- Turns with a motor shaft and is clamped to hold it: at least 6 N m from 484 N of spring force.
- Datum: rear face of a fixed steel plate, 3 thick with a 54 bore. Behind it a steel armature with a 36 bore stands 4.15 away when released, and must then leave 0.15 free in all.
- Drive: a steel hub, 36 square with its corners cut to 45 across, from 8.85 ahead of the datum to 3.15 behind. Its rear end has a 0.8 lead-in. The disc must float along it.
- Three 6 mm posts stand round it on a 76 circle.
- Torque can reach 9.8 N m when friction is high.
- At assembly it slides blind over a 35 mm bearing and then onto the hub.
- 5,000 a year; dry, hot, no service.

Two faces at a mean radius of 29 need a friction of 6/(484 × 2 × 0.029) = 0.21. A phenolic friction compound gives at least 0.25 on dry steel, so the disc is made of it throughout, with no bonded lining.

It is pressed in a shut mould with 0.25 of stock a side, then faced to 4 thick, which leaves the 0.15. At 68 across it clears the posts by 1.

The hub ends inside the disc, so a 4 thick disc alone would get little grip on it. A 52 boss therefore reaches forward through the plate's bore and raises the working flank to 5.5. At 9.8 N m the flats then see about 7 MPa near their corners.

The square hole has 0.2 of play for floating, and a 0.8 lead-in at the boss's mouth to find the hub blind.

The part in FreeCAD (millimetres):

```python
"""Friction disc."""

import math
import FreeCAD as App
import Part
from FreeCAD import Vector

DRAFT = 1
DISC_T = 4
DISC_D = 68
FACING = 0.25  # stock on the friction faces, which are ground or turned to set the air gap
HUB_AF = 36
HUB_D = 45
DISC_BOSS_D, DISC_BOSS_H, DISC_PLAY, DISC_LEAD_IN = 52, 4, 0.2, 0.8  # the boss reaches through the plate, and gives the hub 5.5 of flank
EDGE = 0.3


def lean(depth, angle=DRAFT):
    return depth * math.tan(math.radians(angle))


def turned(points):
    """Solid of revolution about Z, from the radius and height of each corner."""
    corners = [Vector(r, 0, z) for r, z in points]
    section = Part.Face(Part.makePolygon(corners + corners[:1]))
    return section.revolve(Vector(0, 0, 0), Vector(0, 0, 1), 360)


def hub_outline(z, play=0.0):
    """Square with its corners on the axes, rounded off by the hub's diameter."""
    radius = (HUB_D + play) / 2
    half_flat = math.degrees(math.acos((HUB_AF + play) / 2 / radius))

    def at(angle):
        a = math.radians(angle)
        return Vector(radius * math.cos(a), radius * math.sin(a), z)

    edges = []
    for middle in (45, 135, 225, 315):
        start, end = at(middle - half_flat), at(middle + half_flat)
        edges.append(Part.LineSegment(start, end).toShape())
        edges.append(Part.Arc(end, at(middle + 45), at(middle + 90 - half_flat)).toShape())
    return Part.Wire(edges)


def disc_moulding():
    """The square hole is narrowest in the boss, whose mouth has a lead-in."""
    face, mouth_at = DISC_T + FACING, DISC_LEAD_IN - DISC_BOSS_H
    moulding = turned([
        (0, -DISC_BOSS_H),
        (DISC_BOSS_D / 2 - 0.2, -DISC_BOSS_H),
        (DISC_BOSS_D / 2, -FACING),
        (DISC_D / 2 - lean(face + FACING), -FACING),
        (DISC_D / 2, face),
        (0, face),
    ])
    holes = ((-DISC_BOSS_H, 2 * DISC_LEAD_IN), (mouth_at, 0), (face, 2 * lean(face - mouth_at, 0.6)))
    hole = Part.makeLoft([hub_outline(z, DISC_PLAY + more) for z, more in holes], True, True)
    return moulding.cut(hole)


boss = DISC_BOSS_D / 2 + EDGE
disc = disc_moulding().common(turned([
    (0, -DISC_BOSS_H),
    (boss, -DISC_BOSS_H),
    (boss, 0),
    (DISC_D, 0),
    (DISC_D, DISC_T),
    (0, DISC_T),
]))

result = disc
Part.show(result)
```
